In a permanent magnet holding brake, a moving plate closes the magnetic circuit between two ring-shaped pole faces, 24 to 32 mm and 43 to 48 mm across, on poles of about 350 mm² each in section. It is pulled on with some 590 N, holds up to 2.7 N m by friction on those bare faces, and lifts off by 0.2 mm when the coil is powered, to rest on a hub land 26 mm across. A flat spring ring behind it takes the torque: on a 36 mm circle, three 2.5 mm rivets join it to this plate, and three M3 screws midway between them join it to the hub, their 5.7 mm heads standing on this plate's side. The hub's boss, 14 mm across, passes through the middle, the housing's bore is 50 mm, and production is 3,000 a year.

The plate must carry flux and also be the friction lining. Mild steel S235 does the first; a case of 55 HRC, 0.35 mm deep, does the second. It is turned, drilled, hardened and ground flat on both faces.

Its 48 mm outside matches the outer pole. The 21 mm bore clears the hub's boss and leaves a ring to rest on the hub's land.

Thickness follows from the flux. On the 36 mm circle the holes take their share, and 4 mm still leaves about 330 mm² of steel, close to the poles' 350.

Three 6.5 mm holes clear the screw heads. The rivets' heads lie on the pole side, in counterbores 5 mm across and 1.7 mm deep; at 1.5 mm high they stay 0.2 mm below the friction face.

CAD program (OpenSCAD, mm):

```openscad
// Armature.

$fn = 192;

BRAKE_D = 48;
ARMATURE_T = 4;
ARMATURE_BORE = 21;
SPRING_CIRCLE = 36;
RIVET_HOLE = 2.7;
RIVET_ROOM = 5;
RIVET_SINK = 1.7;
SCREW_HEAD_ROOM = 6.5;

eps = 0.01;

// The outside and the inside of a turned piece as (radius, z) points, with their chamfers cut.
module ring_outline(d, bore, length, edge) {
    polygon([
        [d / 2 - edge, 0],
        [d / 2, edge],
        [d / 2, length - edge],
        [d / 2 - edge, length],
        [bore / 2 + edge, length],
        [bore / 2, length - edge],
        [bore / 2, edge],
        [bore / 2 + edge, 0]
    ]);
}

module on_circle(d, count = 4, start = 45) {
    for (k = [0 : count - 1])
        rotate([0, 0, start + 360 * k / count])
            translate([d / 2, 0, 0])
                children();
}

module armature() {
    difference() {
        rotate_extrude()
            ring_outline(BRAKE_D, ARMATURE_BORE, ARMATURE_T, 0.3);

        // Spring screws
        on_circle(SPRING_CIRCLE, 3, 30)
            translate([0, 0, -eps])
                cylinder(d = SCREW_HEAD_ROOM, h = ARMATURE_T + 2 * eps);

        // Spring rivets
        on_circle(SPRING_CIRCLE, 3, 90) {
            translate([0, 0, -eps])
                cylinder(d = RIVET_HOLE, h = ARMATURE_T + 2 * eps);
            translate([0, 0, ARMATURE_T - RIVET_SINK])
                cylinder(d = RIVET_ROOM, h = RIVET_SINK + eps);
        }
    }
}

armature();
```
